Four supports hold the electronics tray of a survey boat above its floor, out of the bilge water. The floor is the hull itself: polyethylene, 4 mm thick, flat here and below the waterline, so nothing may go through it.

The tray is 1.5 mm aluminium with 4.5 mm holes, and its underside lies 32 mm above the floor. It is fixed by thread-forming screws, 4.2 x 13 mm, driven from above, and comes out for repairs. Loaded it weighs about 1.5 kg; with jerks of three times its weight, count on 11 N a support in any direction. Fitters work through a hatch, at arm's length. Quantity: 600 a year.

With no screw allowed through the floor, the support has to be welded to it, and only polyethylene welds to polyethylene. So it is a length of 25 mm HDPE rod, sawn to 32 mm. Being round, it can be spin-welded through the hatch in seconds.

The 25 mm diameter gives nearly 500 mm² of weld for a load of 11 N, and a broad foot that stands square while it is spun.

From the top I drill a 3.2 mm pilot, 14 mm deep. The screw passes 1.5 mm of tray and cuts 11.5 mm into the plastic, so it never reaches the bottom of the hole. Some 17 mm of solid rod remains below, and the floor stays sealed even if a thread strips.

The model, in build123d:

```python
"""Tray pillar."""

from build123d import *

TRAY_PILOT = 3.2
PILLAR_D = 25
PILLAR_H = 32
PILLAR_PILOT_L = 14
ON = (Align.CENTER, Align.CENTER, Align.MIN)
FLIP = Rot(180, 0, 0)

with BuildPart() as pillar:
    Cylinder(PILLAR_D / 2, PILLAR_H, align=ON)
    with Locations((0, 0, PILLAR_H)):
        Hole(TRAY_PILOT / 2, PILLAR_PILOT_L)
    with Locations(Pos(0, 0, PILLAR_H - PILLAR_PILOT_L) * FLIP):  # the drill's point
        Cone(TRAY_PILOT / 2, 0, 0.3 * TRAY_PILOT, align=ON, mode=Mode.SUBTRACT)

result = pillar.part
```
